This shield closes the back of a servo motor, carries the rear bearing and houses the speed sensor. Z runs rearward from its front joint, Y is up; the rear joint is at Z 46.

- Housing: 140 square, R19, bore 129; O-ring 132 × 1.78; M5 tie rods on a 165 circle, diagonal; 3 mm dowel at X 32, Y −63.5
- Bearing 20 × 47 × 14, Z −15 to −1, sliding, 2 mm spring behind; 195 N radial
- Sensor stator 80 × 10 from Z 17, 2 mm spring behind; its clamp ring lies at Z 29 on three M3 points, radius 47.5, at 30°, 150°, 270°
- Cover: spigot 128.88 × 3; O-ring 132 × 1.78 in a groove in its own face; M4 screws on a 149 circle, diagonal, ending at Z 1
- Signal socket on top, X −9.5, Z 16: foot 25 square, M2.5 at 20 pitch, 16 hole
- M16 × 1.5 plug, −X side, Z 14
- Radius 55: M4 earth screw at 85°, Z 12; 9 mm lead holes at 60° and 209°

100 °C, spray. 5,000 yearly.

So many seats and bosses at different depths, 5,000 times a year, suit a die casting in A380, turned on both sides.

A 4 mm floor divides the piece. In front of it stands the bearing hub, stiffened by six ribs. The 47 bore has 0.02 of clearance so that the outer ring can slide, and it ends in a shoulder 2 mm behind the bearing for the spring. Behind the floor a round wall holds the sensor's stator in an 80.06 bore, on a ledge at Z 17. Three posts on that wall end at Z 29, level with its rim, and take the clamp ring.

Tie rods and cover screws go into corner bosses outside the sealed room, tapped through over 10 mm. Funnels lead the long cover screws into threads that nobody can see. Deep corner pockets keep the walls even.

The signal socket gets a milled flat at 69.5 above the axis. A rib inside backs two of its blind screw holes, where the wall is thinnest.

The model, in FreeCAD:

```python
"""Rear shield. Z = 0 is its front joint; sizes ending in _AT, and FOOT_RIB_END, are depths behind the motor's front flange, and less REAR_AT they give Z."""

import FreeCAD as App
import Part
from FreeCAD import Vector
from math import radians, sin, sqrt, tan

SIDE, CORNER_R = 140, 19
REAR_AT = 206
COVER_AT = 252
REAR_L = COVER_AT - REAR_AT
DIAGONALS = (45, 135, 225, 315)
STOCK, DRAFT, RIB_DRAFT, LEAD_IN = 0.5, 1.5, 3, 0.5  # on the die castings
WALL = 4
REGISTER_D, REGISTER_L, REGISTER_PLAY, ROOM_D = 129, 3, 0.12, 124  # at both joints
CORD, GROOVE_W, GROOVE_H, CASE_RING_D = 1.78, 2.38, 1.35, 132  # O-rings and their face grooves
DOWEL_D = 3
DOWEL_DEPTH = 5.8
DOWEL_DRILL = 6.5
DOWEL_XY = (32, -63.5)
TAP_DRILL = {2: 1.6, 2.5: 2.05, 3: 2.5, 4: 3.3, 5: 4.2, 8: 6.8, 16: 14.5}
BOLT_CIRCLE = 165
SEAT_WALL = 4.5
BOSS_D = 9
ROD_D = 5
REAR_DRAFT = 0.7
REAR_BEARING, REAR_BEARING_AT, SPRING_GAP, SHOULDER_D = (20, 47, 14), 191, 2, 38  # 6204
SPRING_AT = REAR_BEARING_AT + REAR_BEARING[2]
POCKET_WALL = 2.5
POCKET_TIP = 1.5
REAR_TAP = 10
COVER_CIRCLE = 149
CORE_DRAFT, LAND_R = 1, (CASE_RING_D + CORD + GROOVE_W) / 2 + 0.1  # the cover's O-ring lies on the rear shield's round wall
EARTH_R = 55
EARTH_ANGLE = 85
EARTH_H = 12
GROMMET_R = 55
GROMMET_ANGLES = dict(earth=60, thermistor=209)
GROMMET_HOLE = 9
BLIND_D = 16
BLIND_L = 5
BLIND_SPOT = 19
BLIND_SEAT = 67.7
BLIND_AT = 220
SIGNAL_X = -9.5
SIGNAL_AT = 222
SIGNAL_SEAT = 69.5
FOOT_PITCH = 20
LEAD_HOLE, FOOT_SEAT, FOOT_SEAT_R = 16, 26, 3.5
FOOT_TAP = 5.4
FOOT_DRILL = 6.1
FOOT_RIB_R, FOOT_RIB_W, FOOT_RIB_END = 62, 5, 236  # inside the rear shield, under the two holes in its thinnest wall
SHEET_T = 0.5
TACHO_D = 80
TACHO_SHEETS = 20
TACHO_AT = 223
TACHO_LEDGE = 75
TACHO_L = TACHO_SHEETS * SHEET_T
GLUE_GAP = 0.06
POST_R = 47.5
POST_D = 6.5
POST_ANGLES = (30, 150, 270)
POST_TAP = 7.5
POST_DRILL = 10
CLAMP_AT = TACHO_AT + TACHO_L + SPRING_GAP
FOOT_HOLES = [(i * FOOT_PITCH / 2, j * FOOT_PITCH / 2) for i in (-1, 1) for j in (-1, 1)]


def slope(angle):
    return tan(radians(angle))


def place(x, y, z, axis=Vector(0, 0, 1), angle=0):
    return App.Placement(Vector(x, y, z), App.Rotation(axis, angle))


def spots(radius, angles, z=0):
    return [place(0, 0, 0, angle=a) * place(radius, 0, z) for a in angles]


def placed(shape, places):
    """A copy of the shape at each place."""
    return [shape.transformed(p.toMatrix()) for p in places]


def rounded_wire(corners):
    """A closed wire through (point, corner radius); radius 0 leaves a corner sharp."""
    path = []
    for i, (corner, radius) in enumerate(corners):
        if not radius:
            path.append([corner])
            continue
        a = (corners[i - 1][0] - corner).normalize()
        b = (corners[(i + 1) % len(corners)][0] - corner).normalize()
        half = a.getAngle(b) / 2
        middle = corner + (a + b).normalize() * (radius / sin(half) - radius)
        path.append([corner + a * (radius / tan(half)), middle, corner + b * (radius / tan(half))])
    edges = []
    for i, points in enumerate(path):
        edges.append(Part.LineSegment(path[i - 1][-1], points[0]).toShape())
        if len(points) == 3:
            edges.append(Part.Arc(*points).toShape())
    return Part.Wire(edges)


def rounded_square(side, corner_r, z=0):
    h = side / 2
    return rounded_wire([(Vector(x, y, z), corner_r) for x, y in ((-h, -h), (h, -h), (h, h), (-h, h))])


def outline(points):
    """A closed face through (u, v) or (u, v, corner radius); on the XZ plane it is a half section (radius, z)."""
    return Part.Face(rounded_wire([(Vector(p[0], 0, p[1]), p[2] if len(p) > 2 else 0) for p in points]))


def turned(points):
    """The half section turned about Z."""
    return outline(points).revolve(Vector(0, 0, 0), Vector(0, 0, 1), 360)


def pocket_section(wall, inner_r, solid, z, inset=0, tip_r=POCKET_TIP):
    """The room in one corner, inside an outline's wall and outside a round wall; the walls stay joined over a given width in the middle of each side."""
    corner = SIDE / 2 - CORNER_R - 5
    near, far = solid / 2 + tip_r, SIDE / 2 - wall - tip_r
    root = sqrt((inner_r + tip_r) ** 2 - near ** 2)
    tip = tip_r - inset
    k = 1 - tip / (inner_r + tip_r)
    # Centre, start and end of each arc
    arcs = [
        ((near, far), (near - tip, far), (near, far + tip)),
        ((corner, corner), (corner, far + tip), (far + tip, corner)),
        ((far, near), (far + tip, near), (far, near - tip)),
        ((root, near), (root, near - tip), (root * k, near * k)),
        ((0, 0), (root * k, near * k), (near * k, root * k)),
        ((near, root), (near * k, root * k), (near - tip, root)),
    ]
    arcs = [[Vector(x, y, z) for x, y in arc] for arc in arcs]
    edges = []
    for i, (centre, start, end) in enumerate(arcs):
        last = arcs[i - 1][2]
        if (start - last).Length > 1e-6:
            edges.append(Part.LineSegment(last, start).toShape())
        middle = centre + (start + end - centre * 2).normalize() * (start - centre).Length
        edges.append(Part.Arc(start, middle, end).toShape())
    return Part.Wire(edges)


def pocket(wall, inner_r, solid, top_z, floor_z, draft, floor_r):
    """The drafted steel that cores a pocket."""
    inset = (top_z - floor_z) * slope(draft)
    steel = Part.makeLoft([pocket_section(wall, inner_r, solid, top_z), pocket_section(wall, inner_r, solid, floor_z, inset)], True, True)
    return steel.makeFillet(floor_r, [e for e in steel.Edges if e.CenterOfMass.z < floor_z + 0.1])


def post_section(z, grow=0):
    """A clamp ring's post, joined to the wall of the tachogenerator's seat."""
    w, inner = POST_D / 2 + grow, TACHO_D / 2 + 1.5 - grow
    start, end = Vector(POST_R, w, z), Vector(POST_R, -w, z)
    sides = Part.makePolygon([start, Vector(inner, w, z), Vector(inner, -w, z), end])
    return Part.Wire([*sides.Edges, Part.Arc(end, Vector(POST_R + w, 0, z), start).toShape()])


def rib(side_view, thickness, root_z, way):
    """A drafted rib along X with the given side view, standing on root_z toward way (1 or -1)."""
    tip = thickness / 2 - 16 * slope(RIB_DRAFT)
    side = outline(side_view).translated(Vector(0, -thickness, 0)).extrude(Vector(0, 2 * thickness, 0))
    section = [(-thickness / 2, root_z), (thickness / 2, root_z), (tip, root_z + 16 * way), (-tip, root_z + 16 * way)]
    points = [Vector(0, y, z) for y, z in section]
    return side.common(Part.Face(Part.makePolygon([*points, points[0]])).extrude(Vector(SIDE, 0, 0)))


def boss(d, height):
    """A drafted boss, d across at its top, standing on z = 0."""
    return Part.makeCone(d / 2 + height * slope(RIB_DRAFT), d / 2, height)


def blind(d, depth, thread=0, thread_depth=0):
    """A drilled hole from z = 0 toward -Z, with its point; its mouth is tapped or reamed wider."""
    mouth = [(thread / 2, 0), (thread / 2, -thread_depth), (d / 2, -thread_depth)] if thread else [(d / 2, 0)]
    return turned([(0, 0), *mouth, (d / 2, -depth), (0, -depth - d / 2 * slope(20))])


def ring_groove(bore, face, way):
    """Half section of the face groove for an O-ring of that bore."""
    middle = (bore + CORD) / 2
    return [(middle + i * GROOVE_W / 2, face + way * z) for i, z in ((-1, -1), (1, -1), (1, GROOVE_H), (-1, GROOVE_H))]


def register(face, way):
    """The turned face and spigot of a shield, from the spigot's end outward."""
    r, end = (REGISTER_D - REGISTER_PLAY) / 2, face + way * REGISTER_L
    return [(r - LEAD_IN, end), (r, end - way * LEAD_IN), (r, face), (SIDE * 0.7, face)]


def cast_spigot(face, way):
    """Half section of the register as cast, with its stock."""
    r, root, end = REGISTER_D / 2 + STOCK, face + way * STOCK, face + way * REGISTER_L
    return [(0, face), (r + 1, face), (r + 1, root), (r, root, 0.6), (r - REGISTER_L * slope(RIB_DRAFT), end), (0, end)]


def top(x, z, height=SIDE / 2):
    """A place on top of the case, with Z up."""
    return place(x, height, z, Vector(1, 0, 0), -90)


BLIND_PLACE = place(-BLIND_SEAT, 0, BLIND_AT - REAR_AT, Vector(0, 1, 0), -90)


def rear_shield_casting():
    """The die casting."""
    back, hub, seat_r = REAR_L + STOCK, REAR_BEARING_AT - REAR_AT, REAR_BEARING[1] / 2
    shoulder, ledge, rim = SPRING_AT + SPRING_GAP - REAR_AT, TACHO_AT - REAR_AT, CLAMP_AT - REAR_AT + STOCK
    room = REGISTER_D / 2 - 0.3
    inset = (back + STOCK) * slope(REAR_DRAFT)
    shield = Part.makeLoft([rounded_square(SIDE, CORNER_R, -STOCK), rounded_square(SIDE - 2 * inset, CORNER_R - inset, back)], True, True)
    # Front: register, bearing hub and its ribs
    shield = shield.fuse(turned(cast_spigot(0, -1)))
    shield = shield.cut(turned([(0, -REGISTER_L), (ROOM_D / 2, -REGISTER_L), (ROOM_D / 2 - 0.3, 0, 1), (0, 0)]))
    shield = shield.fuse(turned([(0, 1), (seat_r + 7, 1), (seat_r + 7, 0), (seat_r + SEAT_WALL + 0.2, 0, 1.5), (seat_r + SEAT_WALL - 0.6, hub - STOCK), (0, hub - STOCK)]))
    hub_rib = rib([(seat_r + 2, 1), (TACHO_D / 2 + 6, 1), (seat_r + 2, hub + 3)], 3.2, 1, -1)
    shield = shield.fuse(placed(hub_rib, spots(0, range(0, 360, 60)))).removeSplitter()
    shield = shield.cut(turned([(0, hub - 1), (seat_r - 0.25, hub - 1), (seat_r - 0.9, shoulder - STOCK), (SHOULDER_D / 2 - 0.4, shoulder - STOCK), (SHOULDER_D / 2 - 0.6, WALL), (0, WALL)]))
    # Rear: the room, with the tachogenerator's seat standing in it
    shield = shield.cut(turned([(0, WALL), (TACHO_LEDGE / 2 - 0.6, WALL, 1.5), (TACHO_LEDGE / 2, ledge + STOCK), (TACHO_D / 2 - 0.8, ledge + STOCK), (TACHO_D / 2 - 0.25, rim), (TACHO_D / 2 + 2.5, rim),
                                (TACHO_D / 2 + 3.5, WALL, 1.5), (room - (back - WALL) * slope(CORE_DRAFT), WALL, 2), (room, back), (0, back)]))
    post = Part.makeLoft([post_section(rim), post_section(WALL - 1, (rim - WALL + 1) * slope(DRAFT))], True, True)
    shield = shield.fuse(placed(post, spots(0, POST_ANGLES))).removeSplitter()
    # The earth screw's boss with its cored lead, and the rib under the signal socket's screws
    shield = shield.fuse(placed(boss(BOSS_D - 1, EARTH_H + STOCK - WALL + 1), spots(EARTH_R, [EARTH_ANGLE], WALL - 1)))
    shield = shield.cut(placed(boss(TAP_DRILL[4] - 1, 7), spots(EARTH_R, [EARTH_ANGLE])))
    rib_end = FOOT_RIB_END - REAR_AT
    grow = (rib_end - WALL + 1) * slope(CORE_DRAFT)
    foot_rib = Part.makeLoft([rounded_square(FOOT_RIB_W, 1, rib_end), rounded_square(FOOT_RIB_W + 2 * grow, 1 + grow, WALL - 1)], True, True)
    shield = shield.fuse(foot_rib.translated(Vector(SIGNAL_X + FOOT_PITCH / 2, FOOT_RIB_R + FOOT_RIB_W / 2, 0))).removeSplitter()
    # Corner pockets, and in each the cored bosses of a tie rod and of a cover screw
    void = pocket(POCKET_WALL + 0.7, LAND_R, 49, back, WALL, CORE_DRAFT, 0.6)
    shield = shield.cut(placed(void, spots(0, range(0, 360, 90))))
    shield = shield.fuse(placed(boss(BOSS_D - 1, REAR_TAP - WALL + 1), spots(COVER_CIRCLE / 2, DIAGONALS, WALL - 1)))
    shield = shield.fuse(placed(boss(BOSS_D + 3, REAR_TAP - WALL + 1), spots(BOLT_CIRCLE / 2, DIAGONALS, WALL - 1))).removeSplitter()
    for d, radius in ((ROD_D, BOLT_CIRCLE / 2), (4, COVER_CIRCLE / 2)):
        shield = shield.cut(placed(boss(TAP_DRILL[d] - 1, 7), spots(radius, DIAGONALS, -STOCK)))
    # Funnels lead the cover's long screws into their threads
    return shield.cut(placed(Part.makeCone(1.5, 3.2, 1.7), spots(COVER_CIRCLE / 2, DIAGONALS, REAR_TAP - 1.7)))


def rear_bearing_bore():
    r, hub, shoulder = REAR_BEARING[1] / 2 + 0.01, REAR_BEARING_AT - REAR_AT, SPRING_AT + SPRING_GAP - REAR_AT
    return [(r + LEAD_IN, hub), (r, hub + LEAD_IN), (r, shoulder), (SHOULDER_D / 2, shoulder), (SHOULDER_D / 2, WALL + 1)]


def tacho_seat():
    r, rim = (TACHO_D + GLUE_GAP) / 2, CLAMP_AT - REAR_AT
    return [(r + LEAD_IN, rim), (r, rim - LEAD_IN), (r, TACHO_AT - REAR_AT), (TACHO_LEDGE / 2 - 1, TACHO_AT - REAR_AT)]


def cover_register():
    r = REGISTER_D / 2
    return [(r + LEAD_IN, REAR_L), (r, REAR_L - LEAD_IN), (r, REAR_L - REGISTER_L - 1), (r - 1.5, REAR_L - REGISTER_L - 1)]


def make_rear_shield():
    hub, rim = REAR_BEARING_AT - REAR_AT, CLAMP_AT - REAR_AT
    shield = rear_shield_casting()
    shield = shield.cut(turned([*register(0, -1), (SIDE * 0.7, -REGISTER_L)]))
    shield = shield.cut(turned([(0, hub - 1), (30, hub - 1), (30, hub), *rear_bearing_bore(), (0, WALL + 1)]))
    shield = shield.cut(turned([(0, REAR_L + 1), (SIDE * 0.7, REAR_L + 1), (SIDE * 0.7, REAR_L), *cover_register(), (POST_R + 5, REAR_L - REGISTER_L - 1), (POST_R + 5, rim), *tacho_seat(), (0, TACHO_AT - REAR_AT)]))
    shield = shield.cut(turned(ring_groove(CASE_RING_D, 0, 1)))
    # Threads for the tie rods, the cover's screws, the earth screw and the clamp ring
    for d, radius in ((ROD_D, BOLT_CIRCLE / 2), (4, COVER_CIRCLE / 2)):
        shield = shield.cut(placed(Part.makeCylinder(d / 2, REAR_TAP + 1), spots(radius, DIAGONALS)))
    shield = shield.cut(placed(Part.makeCylinder(BOSS_D / 2, 1), spots(EARTH_R, [EARTH_ANGLE], EARTH_H)))
    shield = shield.cut(placed(Part.makeCylinder(4 / 2, EARTH_H), spots(EARTH_R, [EARTH_ANGLE])))
    shield = shield.cut(placed(blind(TAP_DRILL[3], POST_DRILL, 3, POST_TAP), spots(POST_R, POST_ANGLES, rim)))
    shield = shield.cut(placed(Part.makeCylinder(GROMMET_HOLE / 2, WALL), spots(GROMMET_R, GROMMET_ANGLES.values())))
    dowel = place(*DOWEL_XY, 0, Vector(1, 0, 0), 180)
    shield = shield.cut(placed(blind(DOWEL_D - 0.2, DOWEL_DRILL, DOWEL_D, DOWEL_DEPTH), [dowel]))
    # Flat seat of the signal socket
    seat = top(SIGNAL_X, SIGNAL_AT - REAR_AT, SIGNAL_SEAT)
    flat = Part.Face(rounded_square(FOOT_SEAT, FOOT_SEAT_R)).extrude(Vector(0, 0, 1))
    shield = shield.cut(placed(flat, [seat]))
    shield = shield.cut(placed(blind(LEAD_HOLE, 10), [seat]))
    shield = shield.cut(placed(blind(TAP_DRILL[2.5], FOOT_DRILL, 2.5, FOOT_TAP), [seat * place(x, y, 0) for x, y in FOOT_HOLES]))
    # Seat and thread of the blind plug
    shield = shield.cut(placed(Part.makeCylinder(BLIND_SPOT / 2, WALL), [BLIND_PLACE]))
    shield = shield.cut(placed(blind(BLIND_D, BLIND_L + 3), [BLIND_PLACE]))
    return shield.removeSplitter()


result = make_rear_shield()
Part.show(result)
```
